A child presses objects on the mouth of this sliding housing, which carries a toy's colour sensor and moves back 2 mm. Measured along its axis from the step in its guide, the guide's bore is 17.74 mm for 4 mm forwards and 21.24 mm for 11.5 mm backwards, each taken at its front end and widening backwards by 0.6° a side, with a keyway at the top of the rear bore, 2.1 mm wide and out to 12.2 mm radius. A light shroud, 15 mm across with a 17.8 mm flange, a 17.7 mm circuit board and a closing cap go in from behind and have slots 1.8 mm wide at the bottom; the cap's shoulder meets the housing 7.3 mm behind the step. The mouth must stay proud of the guide under a 110 N push, and 30,000 are made a year.

The push, the slide and the hidden electronics lead to a stepped tube, moulded in ABS and filled from behind.

The front tube is 17.4 to 17.6 mm across and its mouth stands 8 mm ahead of the step, so 2 mm still show beyond the guide at full travel. Its wall is about 1.15 mm: 110 N on 59 mm² is 1.9 MPa. Behind the step it widens to 21 mm, which stops it from coming out forwards. Play in the guide is 0.12 mm a side, enough to slide without visible wobble.

A key on top runs in the guide's keyway. The mould's gate sits on that key, about 0.7 mm short of the keyway's floor, so the gate's mark can't rub. A second key, 1.2 mm high, in the bottom of the 18 mm bore lines up shroud, board and cap. The mouth's edges are rounded by 0.3 mm.

The model, in CadQuery:

```python
"""Sensor collar. The plunger's body: the child presses an object on its mouth.

The axis is y, which runs backwards, with the guide's step at y = -44.5; z is up.
"""

import math
import cadquery as cq

DRAFT = 0.6
SLOPE = math.tan(math.radians(DRAFT))
LEAD_IN = 0.3
SENSOR_D, SENSOR_Y, SENSOR_EDGE_R = 17.5, -52.5, 0.3
SHROUD_D = 15
PLUNGER_D, PLUNGER_BORE, PLUNGER_WALL, PLUNGER_KEY_W = 21, 18, 1.2, 1.6
PLUNGER_STEP_Y = -44.5
CAP_Y = -36
BORE_KEY_H = 1.2
PLUNGER_END_Y = CAP_Y - PLUNGER_WALL


def rib(x0, x1, z0, z1, tip, root):
    """A rib or pocket along y: these sizes at its tip, growing by the draft toward its root."""
    w, h, run = abs(x1 - x0), abs(z1 - z0), abs(root - tip)
    low, high = (0, run * SLOPE) if tip < root else (run * SLOPE, 0)
    corner = (min(x0, x1) - low, min(tip, root), min(z0, z1) - low)
    return (
        cq.Workplane("XY")
        .wedge(w + 2 * low, run, h + 2 * low, low - high, low - high, w + low + high, h + low + high, centered=False)
        .translate(corner)
    )


r, step = SENSOR_D / 2, PLUNGER_STEP_Y
section = (
    cq.Sketch()
    .polygon([
        (r - 0.05, SENSOR_Y), (r + 0.04, step), (PLUNGER_D / 2, step), (PLUNGER_D / 2 + 0.08, PLUNGER_END_Y),
        (PLUNGER_BORE / 2 + 0.07 + LEAD_IN, PLUNGER_END_Y),
        (PLUNGER_BORE / 2 + 0.07, PLUNGER_END_Y - LEAD_IN), (PLUNGER_BORE / 2, step + PLUNGER_WALL), (SHROUD_D / 2 + 0.15, step + PLUNGER_WALL),
        (SHROUD_D / 2 + 0.05, SENSOR_Y), (r - 0.05, SENSOR_Y),
    ])
    .vertices("<Y")
    .fillet(SENSOR_EDGE_R)
    .reset()
)
collar = (
    cq.Workplane("XY")
    .placeSketch(section)
    .revolve(360, (0, 0, 0), (0, 1, 0))
    .union(rib(-PLUNGER_KEY_W / 2 + 0.08, PLUNGER_KEY_W / 2 - 0.08, PLUNGER_D / 2 - 0.6, PLUNGER_D / 2 + 1, step, PLUNGER_END_Y))
    .union(rib(-PLUNGER_KEY_W / 2 + 0.08, PLUNGER_KEY_W / 2 - 0.08, -PLUNGER_BORE / 2 - 0.5, BORE_KEY_H - PLUNGER_BORE / 2, PLUNGER_END_Y - 1,
               step + PLUNGER_WALL / 2))
)

result = collar
```
